- Ends a drone's tail boom, and carries the upright bearing housing and the servo of an all-moving fin.
- Datum: where the fin's axis crosses the boom's.
- Boom: carbon, 130 mm outside, 0.7 mm wall, ending 250 mm ahead. It can be drilled, and hardly shrinks in the cold.
- Bearing housing: 48 mm across, from -58 to +60 mm, with a 54 mm flange above that.
- Servo: its mounting face is at +60 mm. The case hangs 58 mm below, 110 x 32 mm, centred 174 mm ahead. Four M4 screws at 61 mm along and 9 mm across from its middle.
- A cap continues the 130 mm outline from 50 mm behind.
- The pivot's lower screw hangs to -69 mm and must not touch the ground.
- Load: 230 N sideways, 1.5 m up.
- Air down to -75 °C; 6 a year.

One piece has to join a round boom, an upright housing and a servo seat. Printed PA12 does this without tools for six a year, but nylon shrinks by 65 x 100e-6 x 95 = 0.6 mm on the radius at -75 °C, and the boom does not.

So the spigot, 65 mm long and 4 mm thick, is slit into six fingers, each with a boss for its own M5 insert and screw. The fingers bend as the nylon shrinks. The fin twists the joint with 230 x 1.5 = 350 Nm, or 900 N a screw at 65 mm radius.

The housing is bonded in a tall boss, where that moment presses with about 3 MPa at the ends. An 11 mm deck holds the servo's inserts, and the shell above it is open for the linkage. The rest of the shell is 2.5 mm thick. An 8 mm blade underneath reaches to -100 mm and keeps the lower screw off the ground.

CAD program (CadQuery, mm):

```python
"""Tail fitting."""

import math
import cadquery as cq

FIN_Y = -10090
SEAM = 0.5
BOND = 0.1  # glue line
BOOM_TUBE = (130, 0.7, -9840, -750)
TAIL_SKID = (8, 40, 200, -100)  # width, from and to ahead of the fin post, underside
SERVO = (110, 32, 58, 30, 8)  # length, width, depth, middle from the output, the output's square
ARM = 40
HORN = 80
PUSHROD = 200
CENTRES = math.hypot(PUSHROD, HORN - ARM)
DECK = 60
POST_HOUSING = 48
FITTING = (-50, 65, 2.5)  # rear end, spigot, wall
FINGERS = (4, 2, 50, 12)  # wall, slit, the screws' distance from the boom's end, their bosses
FINGER_SCREWS = range(0, 360, 60)


def block(x0, x1, y0, y1, z0, z1):
    return cq.Workplane("XY", origin=(x0, y0, z0)).box(x1 - x0, y1 - y0, z1 - z0, centered=False)


def servo_bay(y, z, size=SERVO):
    """The servo's pocket and the holes for its M4 heat-set inserts, under its mounting face and about its middle."""
    length, width, depth, _, _ = size
    pocket = block(-width / 2 - SEAM, width / 2 + SEAM, y - length / 2 - SEAM, y + length / 2 + SEAM, z - depth - SEAM, z + 1)
    inserts = (
        cq.Workplane("XY", origin=(0, y, z))
        .rarray(width - 14, length + 12, 2, 2)
        .circle(2.5)
        .extrude(-10)
    )
    return pocket, inserts


def boom_room(gap=0):
    return cq.Workplane("XZ", origin=(0, 300, 0)).circle(BOOM_TUBE[0] / 2 + gap).extrude(600)


FINGER_INSERT = BOOM_TUBE[1] + 2 * BOND  # under the boom's outside

(rear, spigot, wall), (finger, slit, screws, boss) = FITTING, FINGERS
radius, front = BOOM_TUBE[0] / 2, BOOM_TUBE[2] - FIN_Y
inside = radius - BOOM_TUBE[1] - BOND

fitting = (
    cq.Workplane("XY")
    .polyline([
        (radius - wall, rear),
        (radius, rear),
        (radius, front),
        (inside, front),
        (inside, front + spigot - 1),
        (inside - 1, front + spigot),
        (inside - finger, front + spigot),
        (inside - finger, front - 8),
        (radius - wall, front - 12),
    ])
    .close()
    .revolve(360, (0, 0, 0), (0, 1, 0))
)

# The fingers' screw bosses and the slits between them
boss_plane = cq.Workplane("XY", origin=(0, front + screws, radius - FINGER_INSERT - 10))
screw_boss = boss_plane.circle(boss / 2).extrude(9)
screw_hole = boss_plane.circle(3).extrude(12, combine=False)
finger_slit = (
    cq.Workplane("XY", origin=(0, front + spigot + 2, radius))
    .slot2D(2 * spigot, slit, 90)
    .extrude(-2 * finger)
)
for angle in FINGER_SCREWS:
    fitting = fitting.union(screw_boss.rotate((0, 0, 0), (0, 1, 0), 90 - angle))
for angle in FINGER_SCREWS:
    fitting = fitting.cut(screw_hole.rotate((0, 0, 0), (0, 1, 0), 90 - angle))
    fitting = fitting.cut(finger_slit.rotate((0, 0, 0), (0, 1, 0), 60 - angle))

# The servo's deck and the fin post's housing
deck = block(-30, 30, rear + 22, front - 4, DECK - 11, DECK).intersect(boom_room(-wall / 2))
housing = (
    cq.Workplane("XY", origin=(0, 0, -radius))
    .circle(POST_HOUSING / 2 + 4)
    .extrude(2 * radius)
    .intersect(boom_room(-wall / 2))
)
fitting = fitting.union(deck).union(housing)
fitting = fitting.cut(block(-40, 40, rear + 22, front - 4, DECK, radius + 1))

width, aft, fore, low = TAIL_SKID
skid = (
    cq.Workplane("YZ")
    .polyline([(aft, 1.5 - radius), (aft + 10, low), (aft + 50, low), (fore, 1.5 - radius)])
    .close()
    .extrude(width / 2, both=True)
)
fitting = fitting.union(skid)

fitting = fitting.cut(cq.Workplane("XY").circle(POST_HOUSING / 2 + BOND).extrude(2 * radius, both=True))
for tool in servo_bay(CENTRES - SERVO[3], DECK):
    fitting = fitting.cut(tool)

result = fitting
```
